The trip latch blocks the breaker's hook with a steel roller, 16 mm across and 5 mm wide. One side of that roller is held by the latch plate itself. I need the plate for the other side, so that the roller's pin is supported at both ends.

It joins two axes 39 mm apart: a 12.04 mm seat on the latch's shaft and the roller's pin, 6.02 mm. Both must sit tight, since shaft, pin and the two plates swing together by 16°. A collar on the shaft keeps the plates 5.4 mm apart; the hook, 5 mm thick, moves between them.

At the peak of a fault the hook is estimated to press on the roller with 54 N m / 38 mm = 1.4 kN, of which this plate takes half. The force points away from the shaft, 12° off the line between the axes. Greased, indoors, 5,000 operations. Quantity: 1,200 a year.

Nearly all of the load runs straight from pin to shaft, so a simple tie is enough: a 3 mm plate with a round-ended arm 11.5 mm wide and a hub of 21 mm.

Only the 12° lean bends it. Of the 700 N, 146 N act sideways. Where the arm meets the hub, 30 mm from the pin, they give 146 × 30 / 66 mm³ = 66 MPa, and the pull adds 20. That is low for this steel.

The hub leaves 4.5 mm of metal round the shaft's seat, and the arm's end 2.75 mm round the pin. There the pull of 685 N is carried by 2 × 2.75 × 3 = 16.5 mm², at 42 MPa, which is low too.

The two bores matter more than the outline. They are 12 and 6 mm for seats that are 0.04 and 0.02 mm larger, so the joints stay tight without screws. The plate is laser-cut, since 1,200 a year wouldn't pay for a press tool. It is then case-hardened, and the bores are honed last, because hardening would shift them by more than these fits allow.

The model, in build123d:

```python
"""Latch cheek."""

from math import acos, atan2, cos, degrees, dist, radians, sin
from build123d import *

def polar(centre, radius, angle):
    return centre[0] + radius * cos(radians(angle)), centre[1] + radius * sin(radians(angle))


def heading(a, b):
    return degrees(atan2(b[1] - a[1], b[0] - a[0]))


def seen_from(origin, point):
    return point[0] - origin[0], point[1] - origin[1], *point[2:]


def meet(a, length_a, b, length_b, side):
    """The pin that joins two links which turn about a and b; side 1 is left of the line from a to b."""
    span = dist(a, b)
    return polar(a, length_a, heading(a, b) + side * degrees(acos((length_a**2 + span**2 - length_b**2) / (2 * length_a * span))))


def about(middle, size):
    return middle - size / 2, middle + size / 2


ORIGIN = (0, 0)
HOOK_SHAFT = (26, 192)
LATCH_SHAFT = (63, 233)
LATCH_ARM = 39
LATCH_T = 3
LATCH_ROLLER_PIN_D = 6
LATCH_ROLLER = meet(HOOK_SHAFT, LATCH_ARM, LATCH_SHAFT, LATCH_ARM, 1)
CUT = Mode.SUBTRACT
AXES = {"x": Vector(1, 0, 0), "y": Vector(0, 1, 0), "z": Vector(0, 0, 1)}
VIEWS = {"x": Plane.YZ, "y": Plane.XZ, "z": Plane.XY}
THROUGH = (-600, 600)


def view(axis, at):
    return Plane(AXES[axis] * at, VIEWS[axis].x_dir, VIEWS[axis].z_dir)


def pull(sketch, axis, span, mode):
    extrude(sketch.sketch, amount=span[1] - span[0], dir=AXES[axis], mode=mode)


def rounds(axis, span, d, centres=(ORIGIN,), mode=Mode.ADD):
    with BuildSketch(view(axis, span[0])) as sketch:
        with Locations(*centres):
            Circle(d / 2)
    pull(sketch, axis, span, mode)


def holes(axis, d, centres=(ORIGIN,), span=THROUGH):
    rounds(axis, span, d, centres, CUT)


def obrounds(axis, span, width, *ends, mode=Mode.ADD):
    """Links or slots with round ends, each given by its two centres."""
    with BuildSketch(view(axis, span[0])) as sketch:
        for a, b in ends:
            with Locations(polar(a, dist(a, b) / 2, heading(a, b))):
                SlotCenterToCenter(dist(a, b), width, rotation=heading(a, b))
    pull(sketch, axis, span, mode)


span, roller = about(0, LATCH_T), seen_from(LATCH_SHAFT, LATCH_ROLLER)
with BuildPart() as cheek:
    obrounds("x", span, 11.5, (ORIGIN, roller))
    rounds("x", span, 21)
    holes("x", 12)
    holes("x", LATCH_ROLLER_PIN_D, [roller])

result = cheek.part
```
